A centrifuge's steel bowl is held at 4 °C in a 25 °C room by a copper coil round it, and this part must keep heat and damp air from both. With heights from the guard's floor, the bowl's underside is at 20 mm, its outside radius is 242 mm with a 31 mm corner, its middle hole is 170 mm across and must stay open for the motor, and the coil under its tape reaches 250.2 mm radius between 49 and 178 mm; the guard ring round it, rolled and welded from 5 mm plate, has 260 mm inside radius, and its top plate lies at 216.5 mm. The bowl stands on six 10 mm spacers at 97 mm radius, a 6 mm sensor passes 150 mm from the axis, an 8 mm pipe leaves downward and a 2.5 mm pipe sideways at 211 mm through a notch in the ring's upper edge, and the finished bowl is lowered into the ring from above, 1,200 times a year.

Any gap between foam and tape would fill with damp air and then with water or ice. I therefore foam closed-cell polyurethane straight onto the taped bowl in a shut mould, where it takes the shape of tape and pipes by itself.

It fills the room there is: 20 mm under the bowl, and 7 to 8 mm outside the coil, where the guard ring allows no more. Through the floor about 0.16 m² x 0.025 x 21 K / 0.020 m = 4 W leaks in. Round the coil it is more: 0.21 m² x 0.025 x 21 K / 0.0073 m = 15 W, and more still when the coil is colder than the bowl.

The outside tapers from 258.5 mm radius near the top to 256.3 mm near the foot. This lets it leave the mould, and it enters the ring with 3.7 mm of play that closes to 1.5 mm. A bevel at the lower edge guides it in, and still leaves 2 mm of foam outside the pipe that goes down there. Closing to 0.3 mm would give the coil 1.2 mm more foam and keep out some 2 W, but it is too little: a rolled and welded ring of this size is easily 1 mm out of round, and the stiff foam could then jam before the bowl is down.

Six 10 mm holes take the spacers, so that they carry the bowl and the foam does not. A 6 mm hole lets the sensor through, and the middle stays open to 170 mm.

The model, in FreeCAD:

```python
"""Insulation. Heights count from the bench: the guard's floor lies at z = 144."""

from math import asin, cos, degrees, radians, sin

import FreeCAD as App
import Part
from FreeCAD import Vector

X = Vector(1, 0, 0)
Z = Vector(0, 0, 1)
DECK = 367
SKIN = 1.5
PLATE_T = 5
BOWL_R, BOWL_T, BOWL_FLOOR, BOWL_TOP, BOWL_CORNER, BOWL_HOLE = 241, 1, 165, 371, 30, 170  # the motor lifts out through the hole
COIL_D = 8
COIL_PITCH = 17
COIL_TURNS = 7
COIL_Z = 198
COIL_TAIL = 28
COIL_R = BOWL_R + BOWL_T + COIL_D / 2 + 0.1
GUARD_R = 265
GUARD_Z = 144
GUARD_TOP = DECK - SKIN - PLATE_T
PROBE_AT = (0, -150)
COVER_SCREW_R = 97
SPACER_D = 10
CAPILLARY_Z = 355


def polar(r, angle):
    return r * cos(radians(angle)), r * sin(radians(angle))


def ring(r, count, start=0):
    return [polar(r, start + 360 * i / count) for i in range(count)]


COVER_SCREWS = ring(COVER_SCREW_R, 6)
COIL_LEAD = degrees(asin(COIL_PITCH / (4 * COIL_R)))
CAPILLARY_TUBE = (2.5, 0.7)


def turned(*corners):
    """A solid of revolution about z from its half section (r, z)."""
    points = [Vector(r, 0, z) for r, z in corners]
    face = Part.Face(Part.makePolygon(points + points[:1]))
    return face.revolve(Vector(0, 0, 0), Z, 360)


def block(xs, ys, zs):
    return Part.makeBox(*(b - a for a, b in (xs, ys, zs)), Vector(xs[0], ys[0], zs[0]))


def rods(d, starts, way, length):
    return [Part.makeCylinder(d / 2, length, Vector(*p), way) for p in starts]


def at_z(z, spots):
    return [(x, y, z) for x, y in spots]


def taped_bowl():
    """The outside of the bowl with its coil under aluminium tape, and the two pipes that leave it."""
    r, tape, low, high = BOWL_R + BOWL_T, COIL_R + COIL_D / 2 + 0.1, COIL_Z - 5, COIL_Z + COIL_PITCH * COIL_TURNS + 5
    bottom = BOWL_FLOOR - BOWL_T
    bowl = Part.makeCylinder(r, BOWL_TOP - bottom, Vector(0, 0, bottom))
    bowl = bowl.makeFillet(BOWL_CORNER + BOWL_T, [e for e in bowl.Edges if e.CenterOfMass.z < BOWL_FLOOR])
    parts = rods(2 * tape, [(0, 0, low)], Z, high - low)
    parts.append(block((r - 15, tape), (-COIL_TAIL - 5, -10), (low - 17, low + 1)))
    parts.append(block((r - 15, tape + 3), (10, COIL_TAIL + 5), (high - 1, CAPILLARY_Z + 2)))
    parts += rods(COIL_D, [(COIL_R * cos(radians(COIL_LEAD)), -COIL_TAIL, GUARD_Z - 10)], Z, COIL_Z - GUARD_Z - 10)
    parts += rods(CAPILLARY_TUBE[0], [(tape, COIL_TAIL, CAPILLARY_Z)], X, 20)
    return bowl.multiFuse(parts).removeSplitter()


r, floor = GUARD_R - PLATE_T - 1.5, BOWL_FLOOR - BOWL_T  # the rolled guard ring may be 1 mm out of round
foam = turned((BOWL_HOLE / 2 + 0.5, GUARD_Z), (r - 4.8, GUARD_Z), (r - 2.2, GUARD_Z + 4), (r, CAPILLARY_Z), (r - 0.2, GUARD_TOP), (BOWL_HOLE / 2, GUARD_TOP), (BOWL_HOLE / 2, floor))
foam = foam.cut(taped_bowl())
for d, spots in ((SPACER_D, COVER_SCREWS), (6, [PROBE_AT])):
    foam = foam.cut(rods(d, at_z(GUARD_Z, spots), Z, floor - GUARD_Z))

result = foam.removeSplitter()
Part.show(result)
```
